Two push buttons on the front of a litter box start its functions, and either one also stops the drive. Each works a switch on a board behind the panel.

Take the panel's outer surface as zero and measure inward. The panel is 3 mm thick, with a 17.5 mm hole for each button, 27 mm apart. The switch's plunger is 3 mm across, its tip is at 4.4, and it travels 1.3 mm with its own return spring. The switch's body is 6 x 6 mm, with its face at 5.7 and a 3.1 mm hole round the plunger.

The button must not fall out, turn crooked or stick. An angry thumb may push with 50 N, which the plunger's inside must not take. It is fitted from behind the panel. Expect dust and damp cloths; 60,000 a year.

The switch already has a spring, so the button needs only a face, a guide and a stem. I mould all three in ABS as one cap.

It is 17 mm across in the 17.5 mm hole, and stands 0.8 mm proud with a 0.7 mm round on its edge. A skirt about 1.4 mm thick reaches 4.2 mm behind the panel's surface and keeps it straight. Two tabs, 5 mm wide, reach 1.55 mm past the hole's edge behind the panel. They stop the button at rest against the switch's spring.

The stem ends at 4.4 mm, just on the plunger. It is 3.6 mm across there, wider than the plunger, so after 1.3 mm it would land on the switch's body. But the plunger's own travel ends at the same 1.3 mm, so with the stem alone its inside could take much of a hard push, or all of it if that travel fell a little short. So four ribs round the stem, 1 mm thick and 5.8 mm across, end at 4.6 mm. They land on the body after 1.1 mm, with 0.2 mm of the plunger's travel left, and carry 50 / 3.2 = 16 MPa, which ABS stands for a moment. The switch must close within that 1.1 mm.

The ribs' feet stand 4.2 mm apart, 0.6 mm clear of the plunger, so that none presses on it. The button's play in its hole takes 0.25 mm of that, which leaves 0.35 mm for a switch that sits off centre. With all 0.6 mm used, one foot hangs partly over the body's edge, and the stress is 50 / 2.65 = 19 MPa. The injection mould is two plain halves, gated on a tab that nobody sees.

CAD program (build123d, mm):

```python
"""Button. z = 0 is the panel's outer surface and z points outward, so depths behind it are negative. Two tabs keep it in its hole; the stem presses the switch's plunger, whose spring returns it, and four ribs round the stem stop on the switch's body before the plunger's travel ends."""

from build123d import *

WALL = 3.0
SIDES = (-1, 1)
BUTTON_D = 17
BUTTON_FOOT = 4.4
RIB_L, RIB_T, RIB_FOOT = 5.8, 1, 4.6  # across the stem, thickness, depth: they land 0.2 before the plunger's travel ends
RIB_ROOM = 4.2  # between the ribs' feet, for the plunger


def block(x0, x1, y0, y1, z0, z1):
    """A box between two corners."""
    return Solid.make_box(abs(x1 - x0), abs(y1 - y0), abs(z1 - z0), Plane((min(x0, x1), min(y0, y1), min(z0, z1))))


def rib(length, width):
    """A bar through the stem, which makes two ribs; it widens toward the face, to leave the mould."""
    ends = [(length / 2 + grow, width / 2 + grow, z) for grow, z in ((0, -RIB_FOOT), (0.05, -0.9))]
    return Solid.make_loft([Wire.make_polygon([(-x, -y, z), (x, -y, z), (x, y, z), (-x, y, z)]) for x, y, z in ends], ruled=True)


r, foot = BUTTON_D / 2, 0.2 - BUTTON_FOOT
with BuildPart() as button:
    with BuildSketch(Plane.XZ) as section:
        Polygon((0, 0.8), (r - 0.05, 0.8), (r, -WALL), (r, foot), (r - 1.4, foot), (r - 1.5, -1), (1.9, -1), (1.8, -BUTTON_FOOT), (0, -BUTTON_FOOT), align=None)
        fillet(section.vertices().group_by(Axis.Y)[-1].sort_by(Axis.X)[-1], 0.7)
    revolve()
    add([block(-2.5, 2.5, side * (r - 1), side * (r + 1.8), foot, -WALL) for side in SIDES])
    add([rib(RIB_L, RIB_T), rib(RIB_T, RIB_L)])
    add(block(-RIB_ROOM / 2, RIB_ROOM / 2, -RIB_ROOM / 2, RIB_ROOM / 2, -BUTTON_FOOT, -RIB_FOOT - 1), mode=Mode.SUBTRACT)

result = button.part
```
